Two upright walls, one behind the other, carry the crank drive that steps reagent strips through an analyzer. One drawing must serve both. Heights are from the mounting plate, x from the unit's middle.

- Two 8 mm shafts turn at x = -135 and -55, height 26.65, in flanged ball bearings of 16 mm outside diameter. They enter one wall from the front and the other from the rear.
- A 42 mm stepper (22 mm pilot, M3 on a 31 mm square) drives the shaft at x = -135 by a 100-tooth, 2 mm pitch belt on 20 and 60 teeth. The belt must be tensioned.
- An M5 x 0.5 sensor looks at a crank from x = -55, height 40.65.
- The plate has 3 mm dowels at x = -110 and -190, standing 3.65 high, and holes for M3 screws from below at x = -205 and -95.
- Loads: 20 N belt pull and a 3 N comb hung in front.
- Humid air, occasional drips. 600 a year.

What matters is that both walls hold the crank axes at the same height and place. I cut the wall from 6.35 mm 6061-T6 plate by laser, with the bearing holes undersize, then mill the foot and bore the bearing seats in one clamping, since a laser edge is not true enough for either and a reamer would only follow the laser's hole. The dowel hole is set out from the seats. The wall is anodised against drips, with bearing seats and dowel holes plugged: a coat 0.01 mm thick would narrow them by about 0.01 mm and double the bearings' press.

The outline is 178 x 51.65 mm. The bearing seats are 15.99 mm for a press fit, with a lead-in on both faces because bearings enter from opposite sides.

The belt fixes the motor 58.6 mm left of the driven shaft, at x = -193.6. Its pilot and screw holes are slots with 3 mm of slide, which tensions the belt.

In the foot, the dowel at x = -110 enters a 3.02 mm hole that places the wall. The other enters a slot 4.5 mm long that only aligns it, so the dowels' distance may be 0.7 mm off. Two M3 threads in the same edge take the screws. The screws enter 5.65 mm, so both have 7 mm of thread in a 2.5 mm hole drilled 8.5 mm deep. At x = -205 that leaves 0.7 mm of metal to the end of a motor slot, into which a thread 10 mm deep would break 9.2 mm above the foot.

CAD program (FreeCAD, mm):

```python
"""Comb wall, drawn lying on its back: y is the height above the table, with the mounting plate's top at y = DATUM = 214.35, and the front face is at z = 0."""

import math
import FreeCAD as App
import Part
from FreeCAD import Vector

PLATE_T = 6.35
M3 = 3
M5 = 5
FREE4 = 4.5
EDGE_TAP = 7  # depth of thread in a plate's edge
EDGE_DRILL = (2.5, 8.5)  # diameter and depth of the drilled hole for an M3 thread; it ends short of the motor's slot
DATUM_Z = 208
DATUM = DATUM_Z + PLATE_T
STOP_D = 3
MOTOR = {17: dict(pitch=31)}  # NEMA 17 face
PILOT_HOLE = 22.2
BELT_PITCH = 2
PULLEY_TEETH = 20
MOTOR_SLIDE = 3
EYE_D = M5
PIN_DEEP = 6
CRANK_X = (-135, -55)
CRANK_Z = 241
COMB_WALL_X = (-218, -40)
COMB_WALL_TOP = 266
COMB_WALL_SCREWS = (-205, -95)
COMB_BELT = 100
COMB_WALL_PINS = (-110, -190)
BEARING_SEAT = 15.99
DOWEL_FIT, LEAD_IN = STOP_D + 0.02, 0.8  # slip fit over a dowel; what a chamfer adds to a seat's diameter
DOWEL_SLOT = (4.5, STOP_D + 0.05)  # length and width, for the second dowel of a pair


def front_plane(y):
    """Sketch coordinates x, z; the normal points to -y, which is down for this wall."""
    return App.Placement(Vector(0, y, 0), App.Rotation(Vector(1, 0, 0), 90))


def grid(dx, dy, centre=(0, 0)):
    return [(centre[0] + sx * dx / 2, centre[1] + sy * dy / 2) for sx in (-1, 1) for sy in (-1, 1)]


def holes(plane, points, d, depth=20):
    """Holes that enter at a plane, against its normal."""
    return [Part.makeCylinder(d / 2, depth, Vector(x, y, 0), Vector(0, 0, -1)).transformed(plane.toMatrix())
            for x, y in points]


def slots(plane, points, length, width, depth=10):
    r = width / 2
    h = (length - width) / 2
    shapes = []
    for x, y in points:
        a, b = Vector(x - h, y - r, 0), Vector(x + h, y - r, 0)
        c, d = Vector(x + h, y + r, 0), Vector(x - h, y + r, 0)
        wire = Part.Wire([
            Part.LineSegment(a, b).toShape(),
            Part.Arc(b, Vector(x + h + r, y, 0), c).toShape(),
            Part.LineSegment(c, d).toShape(),
            Part.Arc(d, Vector(x - h - r, y, 0), a).toShape(),
        ])
        shapes.append(Part.Face(wire).extrude(Vector(0, 0, -depth)).transformed(plane.toMatrix()))
    return shapes


def motor_holes(size, centre=(0, 0)):
    return grid(MOTOR[size]["pitch"], MOTOR[size]["pitch"], centre)


def sliding_seat(plane, centre):
    """The motor slides along the slots to tension its belt."""
    shapes = []
    for points, width in (([centre], PILOT_HOLE), (motor_holes(17, centre), FREE4)):
        shapes += slots(plane, points, width + MOTOR_SLIDE, width)
    return shapes


def belt_centres(teeth, small, large):
    """Distance between two pulleys for an endless belt."""
    r1, r2 = (n * BELT_PITCH / (2 * math.pi) for n in (small, large))
    b = teeth * BELT_PITCH - math.pi * (r1 + r2)
    return (b + math.sqrt(b * b - 8 * (r2 - r1) ** 2)) / 4


def edge_taps(plane, points, thread=M3):
    """Tapped holes in the lower edge of a plate."""
    return holes(plane, points, thread, EDGE_TAP) + holes(plane, points, *EDGE_DRILL)


def dowel_seats(plane, points, depth):
    """The first dowel's hole places a piece; the second's slot only aligns it, so their distance may scatter."""
    return holes(plane, points[:1], DOWEL_FIT, depth) + slots(plane, points[1:], *DOWEL_SLOT, depth)


def foot_holes(level, screws, pins):
    """Taps and dowel seats in the edge that stands on the datum plate."""
    plane = front_plane(level)
    return (edge_taps(plane, [(x, -PLATE_T / 2) for x in screws])
            + dowel_seats(plane, [(x, -PLATE_T / 2) for x in pins], PIN_DEEP))


def has_lead_in(edge):
    """The rims of the bearing seats, on each face of the plate, and the mouths of the dowel seats."""
    if isinstance(edge.Curve, Part.Circle) and abs(edge.Curve.Radius - BEARING_SEAT / 2) < 0.001:
        return True
    centre = edge.CenterOfMass
    return abs(centre.y - DATUM) < 0.001 and any(abs(centre.x - x) < DOWEL_SLOT[0] for x in COMB_WALL_PINS)


COMB_MOTOR_X = CRANK_X[0] - belt_centres(COMB_BELT, PULLEY_TEETH, 3 * PULLEY_TEETH)
COMB_EYE = (CRANK_X[1], CRANK_Z + 14)

(a, b) = COMB_WALL_X
wall = Part.makeBox(b - a, COMB_WALL_TOP - DATUM, PLATE_T, Vector(a, DATUM, -PLATE_T))
top_corners = [e for e in wall.Edges
               if abs(e.CenterOfMass.y - COMB_WALL_TOP) < 0.001 and abs(e.CenterOfMass.z + PLATE_T / 2) < 0.001
               and abs(e.Length - PLATE_T) < 0.001]
wall = wall.makeFillet(4, top_corners)

front = App.Placement()
cuts = holes(front, [(x, CRANK_Z) for x in CRANK_X], BEARING_SEAT)
cuts += holes(front, [COMB_EYE], EYE_D)
cuts += sliding_seat(front, (COMB_MOTOR_X, CRANK_Z))
cuts += foot_holes(DATUM, COMB_WALL_SCREWS, COMB_WALL_PINS)
for shape in cuts:
    wall = wall.cut(shape)
wall = wall.removeSplitter()
wall = wall.makeChamfer(LEAD_IN / 2, [e for e in wall.Edges if has_lead_in(e)])

result = wall
Part.show(result)
```
